- Covers the status lamps on the front of a drive carrier: a ring in four parts for activity and a window in the middle.
- Datum: lamp axis and the seat, the rim of a tube 10.5 outside and 8.5 inside.
- The handle, 2 mm thick, shuts round the cap through a hole at least 11.2 across; their fronts should be level.
- The tube's floor is 3 mm behind the seat and 1.2 thick. It has two openings, above and below the axis, each 1.5 wide and from 2.15 to 3.85 off the axis.
- A clear light guide fills the tube to 0.1 short of the seat. It leaves an upright gap 1.7 wide for whatever passes to the openings.
- Fitted by hand from the front, without tools; it stays for life.
- Unlit lamps should not show. UL 94 V-0.

Smoked PC V-0 hides the unlit lamps and is tough enough for snap legs. The disc is 10.5 across and 2 thick, so it sits on the tube's rim level with the handle.

Two legs, 1.3 wide and 1.15 thick, pass through the guide's gap and the floor. Each barb catches 0.35 behind the floor with 0.15 of play. Bending a leg by 0.35 over 4.35 mm strains it by 1.5 × 1.15 × 0.35 / 4.35² = 3.2%, acceptable once, at assembly, if the leg's root is rounded. The openings leave 0.55 for that bend.

A sharp root would raise the strain there well above 3.2%, and PC cracks readily from a notch. So each leg has a radius of 0.3 where its outer face, which the bend stretches, meets the disc; the tube leaves 0.35 there. At 0.3 / 1.15 = 0.26 of the leg's thickness, the radius still raises the strain about 1.4 times, to 4.5%, but PC yields only at about 6%.

The ring's four segments and three short bars in the middle are sunk by 0.2 in the front, so the signs can be read. The mould parts behind the disc, with a slide under each barb and the gate on the rim.

The model, in CadQuery:

```python
"""Indicator cap. Smoked disc with four ring windows and the status window.

The disc's front is y = 0 and the seat y = 2; y runs to the back, z up.
"""

import cadquery as cq

wall = 1.2
draft = 0.5
face_y = 2
tower_y = 5
play = 0.2
cap_d = 10.5
ring_r = (2.6, 4)
snap_z, snap_w, snap_t, snap_l, snap_barb = 3.85, 1.3, 1.15, 5.8, 0.35  # the cap's two snap legs
snap_y = tower_y + wall + 0.15
root_r, sink = 0.3, 0.005  # radius at each leg's outer root, sunk a little into disc and leg

disc = cq.Solid.makeCone(
    cap_d / 2, cap_d / 2 - 0.05, face_y, pnt=cq.Vector(0, face_y, 0), dir=cq.Vector(0, -1, 0)
)
cap = cq.Workplane(obj=disc).faces("<Y").edges().chamfer(0.5)

ring = cq.Workplane("XZ").circle(ring_r[1]).circle(ring_r[0]).extrude(-0.2)
for size in ((cap_d, 0.6), (0.6, cap_d)):
    ring = ring.cut(cq.Workplane("XZ").rect(*size).extrude(-0.2))
status = cq.Workplane("XZ").rarray(1, 1, 1, 3).slot2D(2.6, 0.6).extrude(-0.2)
cap = cap.cut(ring).cut(status)

legs = (
    cq.Workplane("ZX", origin=(0, face_y, 0))
    .rarray(2 * snap_z - snap_t, 1, 2, 1)
    .rect(snap_t, snap_w)
    .extrude(snap_l, taper=draft)
)
barb = (
    cq.Workplane("YZ")
    .polyline([
        (snap_y, snap_z - play),
        (snap_y, snap_z + snap_barb),
        (snap_y + play, snap_z + snap_barb),
        (face_y + snap_l, snap_z - play),
    ])
    .close()
    .extrude(snap_w / 2 - 0.1, both=True)
)
root_y, root_z = face_y - sink, snap_z - sink
hollow = root_r * (1 - 0.5**0.5)
root = (
    cq.Workplane("YZ")
    .moveTo(root_y, root_z)
    .lineTo(root_y + root_r, root_z)
    .threePointArc((root_y + hollow, root_z + hollow), (root_y, root_z + root_r))
    .close()
    .extrude(snap_w / 2 - sink, both=True)
)
cap = cap.union(legs).union(root).union(root.mirror("XY"))
cap = cap.union(barb).union(barb.mirror("XY"))

result = cap
```
